The cap closes the far end of a sliding thumb switch in a hi-hat clutch and stops the switch from being pulled out backwards. A thumb can load it with 30 N. 10,000 a year.

Datum: centre of the round housing, which is 26.6 mm across; z 0 at its underside; the switch slides along x. In the locked position the cap rests against the housing's side walls, which end at x 5.7, and from there it travels 7 mm outwards. Below it the housing's foot has its top at z 3.5; above it a roof lies at z 14.7.

It is fixed to the end of a steel plate, 2.5 mm thick with its top at z 14.5. The plate is 17 mm wide up to x 9.4 and narrows to a rounded nose at x 12.6. It has an M2 thread at x 9.6, for an M2 x 6 screw from below with a head of 4 x 1.6 mm. The screw may not stand out above the plate.

The outside follows the housing: a segment of a 13.7 mm radius, cut off flat at x 5.7, so it lies 0.4 mm proud of the housing when closed. The flat face is the stop. The top at z 14.5 and the bottom at z 3.7 each leave 0.2 mm to slide.

A recess in the top takes the plate's end with 0.1 mm round it, so one screw is enough and the cap can't turn. The screw's head sits in a pocket from below, seated at z 8.1. The tip then ends at z 14.1, 0.4 mm under the plate's top.

Acetal slides well against the housing. Two blind holes, 3.6 mm across, core out the thick segment on either side of the screw. They open upward, like the recess, so a plain open-and-shut mould makes the cap without slides.

The part in CadQuery (millimetres):

```python
"""Slider cap."""

from math import radians, sqrt, tan
import cadquery as cq

DRAFT = 1
SLOPE = tan(radians(DRAFT))
FOOT_H = 3.5
WALL_X = 5.7  # the side walls end here and stop the switch
ROOF_Z = 14.7
PLAY = 0.2
THROW = 7
BUTTON_R = 13.7
CAP_Z = FOOT_H + PLAY
SLIDER_TOP = ROOF_Z - PLAY
PLATE_T = 2.5
PLATE_W = 17
PLATE_END = 12.6
PLATE_NOSE = (9.4, 3)
SCREW_X, SCREW_D, SCREW_L, SCREW_SHORT = 9.6, 2, 6, 0.4  # the tip stays below the plate's top
SCREW_HEAD_D = 4
CORE_X, CORE_Y, CORE_D = 9, 5.6, 3.6
PLATE_Z = SLIDER_TOP - PLATE_T
SCREW_Z = SLIDER_TOP - SCREW_SHORT - SCREW_L
PLATE_HALF = [(PLATE_NOSE[0], -PLATE_W / 2, 2), (PLATE_END, -PLATE_NOSE[1], 6), (PLATE_END, PLATE_NOSE[1], 6), (PLATE_NOSE[0], PLATE_W / 2, 2)]
PLATE_OUTLINE = PLATE_HALF + [(-THROW - x, -y, r) for x, y, r in PLATE_HALF]


def plate(margin=0.0):
    """The plate's room, with a margin around its rounded outline."""
    body = (
        cq.Workplane("XY", origin=(0, 0, PLATE_Z))
        .polyline([(x, y) for x, y, r in PLATE_OUTLINE])
        .close()
        .offset2D(margin, "intersection")
        .extrude(PLATE_T)
    )
    for x, y, r in PLATE_OUTLINE:
        corner = cq.selectors.NearestToPointSelector((x, y, PLATE_Z + PLATE_T / 2))
        body = body.edges("|Z").edges(corner).fillet(r + margin)
    return body


def button(bottom):
    """One end of the switch: a segment with a screw seat and two core holes."""
    chord = sqrt(BUTTON_R**2 - WALL_X**2)
    plan = (
        cq.Sketch()
        .segment((WALL_X, chord), (WALL_X, -chord))
        .arc((WALL_X, -chord), (BUTTON_R, 0), (WALL_X, chord))
        .assemble()
        .vertices("<X")
        .fillet(1)
        .reset()
    )
    end = (
        cq.Workplane("XY", origin=(0, 0, SLIDER_TOP))
        .placeSketch(plan)
        .extrude(bottom - SLIDER_TOP, taper=0.6)
        .faces("<Z")
        .edges()
        .fillet(0.7)
    )

    head, shank = SCREW_HEAD_D / 2 + 0.15, SCREW_D / 2 + 0.15
    screw = (
        cq.Workplane("XZ", origin=(SCREW_X, 0, SCREW_Z))
        .polyline([
            (0, -SCREW_Z),
            (head + SCREW_Z * SLOPE, -SCREW_Z),
            (head, 0),
            (shank, 0),
            (shank + SCREW_L * SLOPE, SCREW_L + 1),
            (0, SCREW_L + 1),
        ])
        .close()
        .revolve(360, (0, 0), (0, 1))
    )
    cores = (
        cq.Workplane("XY", origin=(0, 0, PLATE_Z))
        .pushPoints([(CORE_X, y) for y in (-CORE_Y, CORE_Y)])
        .circle(CORE_D / 2)
        .extrude(bottom + 2 - PLATE_Z, taper=DRAFT)
    )
    return end.cut(screw).cut(cores)


result = button(CAP_Z).cut(plate(0.1))
```
